We need the outer shell of a motorised conveyor roller, 67 ±0.1 mm outside and 612 mm long, on which a belt runs with up to 1,000 N of side load and 11 N·m of torque in a dusty, sometimes splashed warehouse. Measured from the cable end, an aluminium flange of 63.65 mm is pressed in over the first 11 mm, a steel motor sleeve of 62.9 mm is slipped in and glued from 11 to 275 mm, and at the far end an aluminium spigot of 63.66 mm is pressed in 30 mm deep, up to a shoulder that meets the end face. We make 10,000 a year, and no tube of this diameter can be bought from stock.

Since 67 mm tube isn't stocked, I roll 304 strip, weld the seam, size it, roll the bead flush and brush the outside. Stainless needs no coating that the belt could wear off.

A 1.9 mm wall leaves a 63.2 mm bore, so the motor sleeve slides in with 0.3 mm for glue. In bending, 1,000 N at mid-length gives 153 N·m, and 153,000 / 6,150 = 25 MPa.

A rolled bore isn't accurate enough for press fits, so I bore both ends to 63.6 mm, and only there: 13 mm deep for the flange and 32 mm for the spigot, each 2 mm more than the part that enters. The wall there is still 1.7 mm. Even if the spigot didn't give at all, its 0.06 mm of grip would stress the ring to 193,000 × 0.06 / 63.6 = 182 MPa. The end edges are broken by 0.3 mm.

The part in OpenSCAD (millimetres):

```openscad
// Tube.

$fn = 192;

TUBE_D = 67;
LENGTH = 640;  // the length includes the tail cap
TUBE_WALL = 1.9;  // welded tube, bored only for the two caps
TUBE_SEAT = 63.6;
SEAT_ROOM = 2;
TUBE_BORE = TUBE_D - 2 * TUBE_WALL;
EDGE = 0.3;
TAIL_SPIGOT_L = 30;
CAP_L = 28;
TUBE_L = LENGTH - CAP_L;
TAIL_SEAT_Z = TUBE_L - TAIL_SPIGOT_L - SEAT_ROOM;  // along the tube, from its cable end
END_FLANGE_T = 11;
END_SEAT_Z = END_FLANGE_T + SEAT_ROOM;

module tube() {
    rotate_extrude()
        polygon([
            // outside, with its chamfered rims
            [TUBE_D / 2 - EDGE, 0],
            [TUBE_D / 2, EDGE],
            [TUBE_D / 2, TUBE_L - EDGE],
            [TUBE_D / 2 - EDGE, TUBE_L],
            // tail seat
            [TUBE_SEAT / 2 + EDGE, TUBE_L],
            [TUBE_SEAT / 2, TUBE_L - EDGE],
            [TUBE_SEAT / 2, TAIL_SEAT_Z],
            // bore
            [TUBE_BORE / 2, TAIL_SEAT_Z],
            [TUBE_BORE / 2, END_SEAT_Z],
            // end seat
            [TUBE_SEAT / 2, END_SEAT_Z],
            [TUBE_SEAT / 2, EDGE],
            [TUBE_SEAT / 2 + EDGE, 0]
        ]);
}

tube();
```
